Each wheel of an outdoor robot has an open bore in its middle, where the axle's end screw sits. A cover is to keep mud and splash off that screw.

Measured from the wheel's machined outer face:
- The cast aluminium wheel has a bore of 44 mm, 6 mm deep, which then steps down to 40 mm.
- The screw's head is 14 mm across and ends 5.6 mm below the face.
- Five wheel screws lie on an 84 mm circle, each in a sunk ring of 22 mm. They must stay free for a key.
- The cover may stand out 5 mm at most, since it is the widest point of the robot.
- It turns with the wheel at 75 rpm, over kerbs, and must not work loose. It comes off only for work on the hub.
- Four to a robot, 800 a year.

A round cover with a tight fit is a lathe job. I turn it from 6061 bar in two set-ups and tumble it. Aluminium in an aluminium wheel also grows with the bore when it warms.

It needs no screws: a skirt of 44.09 mm presses into the 44 mm bore. The skirt is 5.5 mm long, half a millimetre short of the step, so the flange seats on the wheel's face first. Its last millimetre tapers to lead it in.

Inside, the skirt is hollow to 38 mm, right up to the face. A solid plug would end 0.1 mm from the axle screw's head; the hollow leaves 5.6 mm. The remaining 3 mm wall is stiff enough to keep its grip.

The flange is 60 mm across. The sunk rings begin at 42 - 11 = 31 mm from the centre, so its edge clears them by 1 mm. The cap stands out 3 mm in the middle and thins to 1 mm at its edge, which gives little for a stone to catch.

The model, in FreeCAD:

```python
"""Hub cap."""

import FreeCAD as App
import Part
from FreeCAD import Vector

CAP_D = 44
CAP_RIM_D = 60


def turned(*profile):
    """A revolve about z of (diameter, z) corners."""
    points = [Vector(d / 2, 0, z) for d, z in profile]
    face = Part.Face(Part.makePolygon([*points, points[0]]))
    return face.revolve(Vector(0, 0, 0), Vector(0, 0, 1), 360)


seat = CAP_D + 0.09
cap = turned((0, 3), (36, 3), (38, 2), (CAP_RIM_D - 8, 2), (CAP_RIM_D, 1), (CAP_RIM_D, 0), (seat, 0), (seat, -4.5), (seat - 1, -5.5), (38, -5.5), (38, 0), (0, 0))

result = cap
Part.show(result)
```
